Steel frames of up to 25 t are set by crane on the deck of a transport platform. Four main pads must carry them without slipping or scratching.

1. Each pad lies on a steel plate of 428 x 802 mm, 2 mm thick, with corners of 15 mm radius.
2. The plate is held to the deck by 18 screws in a ring 16 mm inside its edge: four across each short side, seven along each long side, evenly spaced. Their heads are 9.5 mm across and 2.75 mm high, and must stay within reach.
3. Cover screws nearby stand 6.3 mm above the deck. A flat load must not touch them.
4. Oil and grinding dust are common.
5. We need 24 pads a year.

Spread over four pads, 25 t is 61 kN on 0.34 m2, or 0.18 MPa. That is light for solid rubber, so thickness follows from height. An 8 mm sheet on the 2 mm plate puts the surface 10 mm above the deck, 3.7 mm over the cover screws.

NBR is chosen because it resists oil. The pad is cut from flat sheet; a mould would not pay for 24 a year.

Its outline follows the plate, so the whole edge is backed by steel. Eighteen 11 mm holes leave 0.75 mm round each screw head. The heads end about 5 mm below the surface, where the load can't reach them, and a key still can. The pad can thus be bonded to its plate on the bench and changed together with it. The surface stays plain.

The pad alone does not meet the need not to slip. NBR survives oil, but does not grip through it: on an oil film, friction can fall to about 0.1. The platform's four brakes, 16 N m each through 160:1 on wheels of 250 mm radius, pull with 41 kN. That slows 31 t of platform and load at 1.3 m/s2, which asks for a friction of 0.14. Pads and frame must be wiped clean of oil and dust before loading, and the frame lashed down before the platform moves. The platform has no lashing points, so the designer of its side walls is asked for four rings, two welded to each wall: 2000 mm before and behind the platform's middle, clear of the open doors, and 50 mm below the top of the deck. Each is to be rated for the 33 kN that such a stop puts on a 25 t frame. Two lashings hold the frame either way; at 45 degrees upward and 45 to the side they still give 2 x 33 x 0.71 x 0.71 = 33 kN, and what friction is left comes on top. Until the rings are on, no frame may be moved. The pad needs no change for them: all four lashings at full pull would raise its pressure to 0.25 MPa, still light.

The model, in build123d, shows the pad alone; the rings belong to the side walls:

```python
"""Large pad. z = 0 is its underside, on the plate, 2 above the deck; RUBBER is the height of plate and pad together."""

from functools import cache
from build123d import *

RUBBER = 10
BIG_PAD = (428, 802)
PAD_INSET = 16
PAD_PLATE, PAD_HEAD_HOLE = 2, 11  # a large pad is bonded on a plate, and the heads of its screws end 5 below the rubber's top face
PAD_SCREWS = [((i / 3 - 0.5) * (BIG_PAD[0] - 2 * PAD_INSET), (j / 6 - 0.5) * (BIG_PAD[1] - 2 * PAD_INSET)) for i in range(4) for j in range(7) if i in (0, 3) or j in (0, 6)]
CUT = Mode.SUBTRACT


def rounds(points, d, mode=CUT):
    with Locations(*points):
        Circle(d / 2, mode=mode)


@cache
def make_large_pad():
    with BuildPart() as p:
        with BuildSketch():
            RectangleRounded(*BIG_PAD, 15)
            rounds(PAD_SCREWS, PAD_HEAD_HOLE)
        extrude(amount=RUBBER - PAD_PLATE)
    return p.part


result = make_large_pad()
```
